Body of a small air valve. Datum: middle of the slide's bore; x right, y up, z forward.

- Slide: six rubber seals, 1.45 wide, for a 10 mm bore, at z -22.6, -10, -6, 10, 14, 26.6. It shifts 4 mm toward -z.
- Supply and two exhausts: R1/4 fittings on the right.
- Seat at y -12: air openings 7 wide at x 0, z 10, and 13.5 wide at x 2.5, z -12.5. M4 threads at (x, z) 10.2, 9.25 and -10.2, -9.25.
- End pieces, 35 by 24, at z ±29.5. M2.5 screws (x, y): front -10.3, 8.5 and 10.3, -8.5; rear with x reversed. Pegs 2.4 thick: front 12, 7.5 and -14, -7.5; rear -12, 7.5 and 12, -7.5.
- Supply air leaves forward at x -13.5, y 0, over a 3.5 x 1 O-ring. The rear end seals with an 11 x 1 O-ring.
- 0.7 MPa; 3,000 a year.

Seals at -10 and 10 must idle at rest and others take their places after the shift, so the two work chambers lie at z ±10. They are 3 wide and 13 across. Supply lies at 0 and the exhausts at ±18.3, where no seal crosses. Every chamber opens into the bore over a 20 degree slope, so the seals aren't cut.

The body is 35 x 24 x 59, flush with its ends. The three ports lie at z 19.5, -1 and -19.5, which leaves over 5 mm between threads. The exhaust ports are staggered 2.3 up and down to clear the end screws. Slots 7 by 3 lead down to the seat. The link to the forward gallery is drilled through the supply port, so it needs no plug.

6061 bar is milled and drilled, the bore reamed and the chambers grooved on a lathe. At 3,000 a year a casting would still need all these cuts, and could leak through its pores. A 10 µm anodised layer protects the bore.

The model, in build123d:

```python
"""Valve body."""

import math
from build123d import *

PIPE_D = 13.16
PIPE_DRILL = 11.55
VALVE_W, VALVE_H, VALVE_L = 35, 24, 59
WAY_PITCH, EXHAUST_Z = 10, 18.3  # the work and the exhaust chambers, either side of the supply's
STAGGER, PORT_Z, SUPPLY_Z = 2.3, 19.5, -1  # the front exhaust port lies above the bore and the rear one below, clear of the end screws
PORTS = [(STAGGER, PORT_Z), (0, SUPPLY_Z), (-STAGGER, -PORT_Z)]  # y, z of front exhaust, supply and rear exhaust
SPOOL_BORE, SEAL_LEAD, BORE_MOUTH = 10, 20, 10.8  # every edge that a moving seal meets slopes by SEAL_LEAD
WORK, SUPPLY, EXHAUST = (13, 3, 0.5), (10.6, 6, 0.3), (10.6, 4.8, 0.3)  # chambers: diameter, width, depth of the lead; seals cross only the work chambers
CHAMBERS = [(-EXHAUST_Z, *EXHAUST), (-WAY_PITCH, *WORK), (0, *SUPPLY), (WAY_PITCH, *WORK), (EXHAUST_Z, *EXHAUST)]
SIDE_WAYS, WORK_SLOT = [(EXHAUST_Z, 4.5), (0, 5.5), (-EXHAUST_Z, 4.5)], 7  # z and diameter from each port to its chamber; length of the work ports
WAY_TAP, WAY_DEPTH = 9.4, 11.5  # full thread of a 1/4 port to JIS B 0203, and its core hole
MOUNTS = [(10.2, 9.25), (-10.2, -9.25)]  # x, z
MOUNT_HOLE = 4.3
MOUNT_WELL = 7.5
MOUNT_BREAK = 0.2
MOUNT_SUNK = 4.1
END_SCREWS, CAP_PEGS = [(-10.3, 8.5), (10.3, -8.5)], [(12, 7.5), (-12, -7.5)]
PILOT_PEGS = [(12, 7.5), (-14, -7.5)]
END_TAP = 7
PEG_D = 2.5
PEG_L = 2
GALLERY_X, GALLERY_D, GALLERY_LINK, GALLERY_WELL = -13.5, 3.2, 3, (5.5, 0.8)  # pilot air
RETURN_WELL = (13, 0.8)
DOWN = (Align.CENTER, Align.CENTER, Align.MAX)


def lean(height, angle):
    return height * math.tan(math.radians(angle))


def groove(outer_d, root_d, start, end):
    """The four corners (r, z) of a groove, in the order of rising z."""
    return [(outer_d / 2, start), (root_d / 2, start), (root_d / 2, end), (outer_d / 2, end)]


def half_section(points):
    with BuildSketch(Plane.XZ) as sketch:
        with BuildLine():
            Polyline(*points, close=True)
        make_face()
    return sketch.sketch


def solid_section(points):
    return half_section([(0, points[0][1]), *points, (0, points[-1][1])])


def hole(d, depth):
    """Cuts a hole down from the current locations."""
    Cylinder(d / 2, depth, align=DOWN, mode=Mode.SUBTRACT)


def countersink(d, mouth, angle=45):
    """angle: of its side, from the hole's axis."""
    Cone(d / 2 - 0.2, mouth / 2, lean((mouth - d) / 2 + 0.2, 90 - angle), align=DOWN, mode=Mode.SUBTRACT)


def facing(origin, way):
    return Plane(origin, z_dir=way)


def chamber(z, d, width, lead):
    """One chamber of the spool's bore, with a lead for the seals on either side."""
    near, far, slope = z - width / 2, z + width / 2, lean(lead, 90 - SEAL_LEAD)
    wall = groove(SPOOL_BORE + 2 * lead, d, near, far)
    return [(SPOOL_BORE / 2, near - slope), *(wall if d > SPOOL_BORE + 2 * lead + 0.1 else wall[1:3]), (SPOOL_BORE / 2, far + slope)]


with BuildPart() as body:
    Box(VALVE_W, VALVE_H, VALVE_L)
    revolve(solid_section([(SPOOL_BORE / 2, -VALVE_L / 2), *[p for c in CHAMBERS for p in chamber(*c)], (SPOOL_BORE / 2, VALVE_L / 2)]), Axis.Z, mode=Mode.SUBTRACT)
    with Locations(*[facing((VALVE_W / 2, y, z), (1, 0, 0)) for y, z in PORTS]):
        hole(PIPE_D, WAY_TAP)
        hole(PIPE_DRILL, WAY_DEPTH)
    for z, d in SIDE_WAYS:
        with Locations(facing((VALVE_W / 2, 0, z), (1, 0, 0))):
            hole(d, VALVE_W / 2)
    with BuildSketch(Plane.XZ):
        with GridLocations(0, 2 * WAY_PITCH, 1, 2):
            SlotOverall(WORK_SLOT, WORK[1])
    extrude(amount=VALVE_H / 2, mode=Mode.SUBTRACT)
    with Locations(*[facing((x, VALVE_H / 2, z), (0, 1, 0)) for x, z in MOUNTS]):
        hole(MOUNT_WELL, MOUNT_SUNK)
        hole(MOUNT_HOLE, VALVE_H)
        countersink(MOUNT_WELL, MOUNT_WELL + 2 * MOUNT_BREAK)
    with Locations(facing((0, 0, 0), (1, 0, 0))):
        hole(GALLERY_LINK, -GALLERY_X + 0.5)
    with Locations((GALLERY_X, 0, VALVE_L / 2)):
        hole(*GALLERY_WELL)
        hole(GALLERY_D, VALVE_L / 2 + 0.5)
    pilot_end, spring_end = Pos(0, 0, VALVE_L / 2), Pos(0, 0, -VALVE_L / 2) * Rot(0, 180, 0)
    with Locations(spring_end):
        hole(*RETURN_WELL)
    with Locations(pilot_end, spring_end * Pos(0, 0, -RETURN_WELL[1])):
        countersink(SPOOL_BORE, BORE_MOUTH, 30)
    for end, places in ((pilot_end, PILOT_PEGS), (spring_end, CAP_PEGS)):
        with Locations(end):
            with Locations(*END_SCREWS):
                hole(2.5, END_TAP)
                hole(2.05, END_TAP + 1)
            with Locations(*places):
                hole(PEG_D, PEG_L + 0.5)

result = body.part
```
